Inside a camera's sealed cheek, a miniature slip ring carries six thin wires across a swinging joint, and this piece must keep its 4 mm stem from turning. Measured along the swing axis from the camera's middle plane, a fixed boss 19 mm across ends at 32.5 mm, the trunnion turning inside it is 11.5 mm thick and ends at 33.3 mm, and the stem has two flats 3 mm apart from 33.4 mm to its end at 34.3 mm. A circuit board's surface lies at 30 mm beside the boss, a screw head begins 10.5 mm from the axis, and the cover's inside is at 36 mm. Only the slip ring's slight drag loads it; it is dry, and 400 are needed a year.

There is no room for screws, and the torque is tiny, so the piece is a cap pushed onto the boss. Its bore is 18.9 mm, 0.1 mm under the boss, and grips over 1.9 mm behind its lead-in. Acetal gives enough to go on and come off by hand, and it insulates beside the board.

It is 20.8 mm across, which just clears the screw head, and starts at 30.2 mm, above the board. A 15 mm room inside lets the trunnion turn freely, 0.2 mm below the end web.

That web is 0.8 mm thick and has a slot 3.1 mm wide for the flats. The slot is 11 mm long, so the stem can shift along it and isn't forced off its own centre.

It is turned from rod, and the slot is milled.

The part in build123d (millimetres):

```python
"""Stem holder. Pushed onto the left bearing's boss; its slot holds the stem of the swing's slip ring still, by its flats."""

from build123d import *

LEAD_IN = 0.4
SWING_BEARING_Y = 29.5
TRUNNION_END, SWING_BOSS_D = SWING_BEARING_Y + 3.8, 19
STEM_FLATS = 3
STEM_END = 34.3
DOWN = (Align.CENTER, Align.CENTER, Align.MAX)
CUT = Mode.SUBTRACT


def under(x=0, y=0, z=0):
    return Pos(x, y, z) * Rot(180, 0, 0)


def drilled(d, depth):
    Cylinder(d / 2, depth, align=DOWN, mode=CUT)


def seat(d, depth):
    """A bore with a lead-in."""
    drilled(d, depth)
    Cone(d / 2, d / 2 + LEAD_IN, LEAD_IN, align=DOWN, mode=CUT)


def turned(*points, mode=Mode.ADD):
    """Revolves the outline through (radius, z) about z."""
    revolve(Face(Wire.make_polygon([(r, 0, z) for r, z in points])), Axis.Z, mode=mode)


def stepped(start, *steps, bore=False, edge=LEAD_IN):
    """A shaft, or a bore, from z = start through steps (diameter, z at its end); its open corners are chamfered."""
    way = -1 if bore else 1
    radii = [-way * 1000, *(d / 2 for d, _ in steps), -way * 1000]
    points, z0 = [(0, start)], start
    for k, (d, z1) in enumerate(steps):
        r = d / 2
        first, last = (edge and z1 - z0 > 2.4 * edge and way * (r - other) > 2.6 * edge for other in (radii[k], radii[k + 2]))
        points += [(r - way * edge, z0), (r, z0 + edge)] if first else [(r, z0)]
        points += [(r, z1 - edge), (r - way * edge, z1)] if last else [(r, z1)]
        z0 = z1
    turned(*points, (0, z0), mode=CUT if bore else Mode.ADD)


def slot(length, width, at=(0, 0), angle=0):
    with BuildSketch() as sketch:
        with Locations(at):
            SlotOverall(length, width, rotation=angle)
    return sketch.sketch


rim = SWING_BEARING_Y + 0.7
with BuildPart() as holder:
    stepped(rim, (SWING_BOSS_D + 1.8, STEM_END), edge=0)
    chamfer(holder.edges().sort_by(Axis.Z)[-1], 0.8)
    with Locations(under(0, 0, rim)):
        seat(SWING_BOSS_D - 0.1, SWING_BEARING_Y + 3 - rim)
        drilled(15, TRUNNION_END + 0.2 - rim)
    extrude(Plane.XY.offset(STEM_END) * slot(11, STEM_FLATS + 0.1), -1, mode=CUT)

result = holder.part
```
